Between the lithium pouch and the circuit board of a small toy drone there is a gap of 1.1 mm, and this part fills it. The pouch's body is 15 x 15 mm, with its long upper edges rounded at R2 and those at its ends at R1, which leaves a flat top of 13 x 11 mm. A taped end, 2 mm lower than the top, makes the pouch 17 mm long in all. The board above has soldered parts up to 0.6 mm high facing the pouch's flat top. Along one long side the board's slide switch hangs down 1.4 mm and reaches 0.35 mm in over the pouch's rounded edge.

The part has to keep those parts off the foil, hold the pouch to the board during assembly and afterwards press it down on the floor of its bay, so that it doesn't rattle or shift in a crash. Pouches swell a little with age, so it must give way. It is fitted by hand. Use is indoors and dry. We need 500,000 a year.

One soft piece can insulate, hold and press, so this is foam tape with adhesive on both faces. It is 1.5 mm thick when free. The 1.1 mm gap squeezes it by 0.4 mm, or 27 %, and that keeps the pouch on its floor despite small differences in thickness.

Over the tallest parts the foam is left with 0.5 mm. Swelling has to share that room, so the foam must be a soft grade.

The outline is 14 x 13 mm, centred on the body. It covers the flat top, and leaves 0.5 mm at each end of the body and 0.65 mm to the switch. Fitting by hand needs that room. A piece of 15 x 14 mm would be flush with the body's ends and 0.15 mm from the switch: any slip lengthwise would hang a sticky edge past the body, and a slip of 0.2 mm sideways would put foam under the switch. Corners of R1 are less likely to lift than sharp ones when the liner is peeled.

A flat shape like this is cut on a steel-rule die, one piece a stroke, and stays between its liners until it is fitted.

The model, in CadQuery:

```python
"""Insulator."""

import cadquery as cq

CELL_L = 17
TAB_L = 2
INSULATOR_L, INSULATOR_W, INSULATOR_T, INSULATOR_ROUND = CELL_L - TAB_L - 1, 13, 1.5, 1  # 0.5 short of the pouch's body at each end, for fitting by hand

result = (
    cq.Workplane("XY")
    .rect(INSULATOR_L, INSULATOR_W)
    .extrude(INSULATOR_T)
    .edges("|Z")
    .fillet(INSULATOR_ROUND)
)
```
